A rack controller's steel case has a recess in one rear corner where the pump cable plugs in. Please design the wall that closes its inner end and carries the socket. Datum: the case's lower left rear corner; x right, y forward, z up, in mm.

One side wall has its inner face at x 381.5 and ends at y 193. The other has its inner face at x 431.5 and starts at y 196. Both are folded up from the floor with an inside radius of 1.5. The floor's top is at z 1.5 and its edge at y 196. The lid's underside is at z 129.5 and its top at 131. Its edge follows the recess, at x 381.1 beside it and at y 197.9 along its inner end; it should find support here.

The socket's body needs an opening 20 × 52 centred on x 408, z 52, with M3 fixings 64 apart, upright. It is plugged from the rear by hand. Dry room air, 500 a year.

The two side walls are offset, one ending where the other begins, so a Z-shaped sheet joins them with one flange on each. I laser-cut it from 1.5 mm DC01 steel and fold it. It is spot-welded to the case and zinc plated with it.

The web stands at y 196 on the floor's edge and reaches z 131, flush with the lid's top, so it hides the lid's edge. One flange runs rearward inside the x 381.5 wall and laps it by 16.5 mm. The other runs forward inside the x 431.5 wall with 18 mm of flat. Both laps give a spot-welding electrode room. The flanges stop at z 129.5, so the lid rests on their ends.

The socket's opening is cut with the outline. Two 4.2 mm holes at z 20 and 84 take pressed-in M3 nuts, so nobody has to hold a nut behind the wall.

The part in build123d (millimetres):

```python
"""Bay wall."""

from build123d import *

WIDTH = 433
HEIGHT = 131
REAR_W, BAY_Y = 383, 196  # the cable bay lies right of and behind these
SHEET = 1.5  # every inside radius is one thickness
TAB_Y = SHEET + 0.05
ROUND = 2 * SHEET
RELIEF = TAB_Y + ROUND  # the flanges start at this height, clear of the bends between floor and side walls
UNDER_COVER = HEIGHT - SHEET  # the cover rests on all that reaches this height
LAP = 21  # outside length of the weld flanges
CLINCH_HOLE = {3: 4.2, 4: 5.4}
SOCKET, SOCKET_CUT, SOCKET_PITCH = (408, 52), (20, 52), 64
SOCKET_SCREWS = [(SOCKET[0], SOCKET[1] + s * SOCKET_PITCH / 2) for s in (-1, 1)]
CUT = Mode.SUBTRACT


def slab(xs, ys, zs):
    """A flat of sheet between the given faces."""
    with BuildPart() as flat:
        with Locations(tuple(sum(span) / 2 for span in (xs, ys, zs))):
            Box(*[abs(b - a) for a, b in (xs, ys, zs)])
    return flat.part


def bend(start, end, inward):
    """A right-angle bend whose outer faces would meet from start to end; inward is the diagonal into the corner."""
    edge = Vector(end) - Vector(start)
    with BuildPart() as arc:
        with BuildSketch(Plane(Vector(start) + Vector(inward) * ROUND, -Vector(inward), edge)):
            Polygon((0, 0), (ROUND, -ROUND), (ROUND + SHEET, 0), (ROUND, ROUND), align=None)
            with Locations(Rot(0, 0, 180)):
                Circle(ROUND, mode=Mode.INTERSECT)
                Circle(SHEET, mode=CUT)
        extrude(amount=edge.length)
    return arc.part


left, right, back = REAR_W - 2 * SHEET, WIDTH - SHEET, BAY_Y + SHEET
low, high = RELIEF, UNDER_COVER
with BuildPart() as wall:
    add(slab((left + ROUND, right - ROUND), (BAY_Y, back), (SHEET, HEIGHT)))
    add(bend((left, back, low), (left, back, high), (1, -1, 0)))
    add(bend((right, BAY_Y, low), (right, BAY_Y, high), (-1, 1, 0)))
    add(slab((left, left + SHEET), (back - LAP, back - ROUND), (low, high)))  # weld flanges
    add(slab((right - SHEET, right), (BAY_Y + ROUND, BAY_Y + LAP), (low, high)))
    with BuildSketch(Plane.XZ.offset(-BAY_Y)):
        with Locations(SOCKET):
            Rectangle(*SOCKET_CUT)
        with Locations(*SOCKET_SCREWS):
            Circle(CLINCH_HOLE[3] / 2)
    extrude(amount=-SHEET, mode=CUT)

result = wall.part
```
